A robot's telescopic lift needs an upright to stand on. One is wanted. Heights are from its foot, sideways distances from its centreline, left and right as seen from the side plate that it bolts to.

- It bolts to a flat side plate with four M4 screws, 16 mm either side, at 8 and 72 mm.
- The lift's first rail lies on a flat face 12 mm off that plate. Three M3 screws hold it at 60, 156 and 276 mm, 2 mm to the left.
- A cord post is held by an M3 screw at 264 mm, 16 mm to the right.
- A belt idler's bracket takes two M4 screws at 288 and 304 mm, 16 mm to the right. The belt runs 41 mm to the right and pulls the idler down with 384 N when the motor stalls.
- A side push on the raised lift, square to the plate, reaches 13.5 N at 1,113 mm.
- The club's other brackets, with M4 holes on 8 mm and bosses of 14 mm on 24 mm, should fit wherever the rail leaves room.

A channel with its flanges against the plate gives a flat face at the right distance and leaves the inside free for nuts. I saw 6063-T6 channel, 48 x 12 x 3 mm, to 312 mm, which carries the top screws with 8 mm to spare.

The web gets the club's pattern: 14 mm bores every 24 mm and 4.3 mm holes on the 8 mm grid, with a row in each flange. The rail's three M3 threads fall midway between bores, in sound metal. The cord post's thread replaces one grid hole.

The side push governs. At the upper bolts it makes 13.5 x 1.041 = 14 N m across the thin way of the channel. Through a bore and its neighbouring holes that is about 126 MPa if the mast bears it alone, against some 170 MPa at yield. The idler's pull, 384 N at 41 mm, bends it the wide way and adds only about 15 MPa when the motor stalls.

CAD program (CadQuery, mm):

```python
"""Mast, drawn lying down: x is the height from its foot, y runs to the left as seen from the side plate, and z from the rail's face toward that plate."""

import cadquery as cq

M4_CLEAR = 4.3
GRID = 8
BORE_PITCH = 24
BORE = 14
SQUARE_16 = [(x, y) for x in (-GRID, GRID) for y in (-GRID, GRID)]
CHANNEL_W, CHANNEL_H, CHANNEL_WALL = 48, 12, 3
ODD_HOLES = (48, 144, 264)
POST_S = 252
ANCHOR_W = 18
MAST_X = 165
MAST_FOOT = 18
MAST_L = 312
LIFT_X = 163
LIFT_FOOT = 30


def channel_stock(length, width=CHANNEL_W, height=CHANNEL_H):
    centered = (False, True, False)
    inside = cq.Workplane("XY", origin=(0, 0, CHANNEL_WALL)).box(
        length, width - 2 * CHANNEL_WALL, height - CHANNEL_WALL, centered=centered
    )
    return cq.Workplane("XY").box(length, width, height, centered=centered).cut(inside)


def kit_pattern(x0, x1):
    """The bores and the small holes of a kit channel's web."""
    bores = [(x, 0) for x in range(x0 + BORE_PITCH, x1 - 12, BORE_PITCH)]
    small = [(x, y) for x in range(x0 + GRID, x1 - 4, GRID) for y in (-2 * GRID, 2 * GRID)]
    return bores, small + [(x + dx, dy) for x, _ in bores for dx, dy in SQUARE_16]


def flange_pattern(x0, x1, height=CHANNEL_H):
    return [(x, height - 4) for x in range(x0 + GRID, x1 - 4, GRID)]


MAST_ANCHOR = (LIFT_FOOT + POST_S - MAST_FOOT, MAST_X - LIFT_X - ANCHOR_W)
MAST_TAPPED = [(LIFT_FOOT + s - MAST_FOOT, MAST_X - LIFT_X) for s in ODD_HOLES] + [MAST_ANCHOR]

bores, small = kit_pattern(0, MAST_L)
result = (
    channel_stock(MAST_L)
    .pushPoints(bores)
    .circle(BORE / 2)
    .cutBlind(CHANNEL_WALL)
    .pushPoints([p for p in small if p != MAST_ANCHOR])
    .circle(M4_CLEAR / 2)
    .cutBlind(CHANNEL_WALL)
    .pushPoints(MAST_TAPPED)
    .circle(3 / 2)
    .cutBlind(CHANNEL_WALL)
    .copyWorkplane(cq.Workplane("XZ"))
    .pushPoints(flange_pattern(0, MAST_L))
    .circle(M4_CLEAR / 2)
    .cutBlind(CHANNEL_W, both=True)
)
```
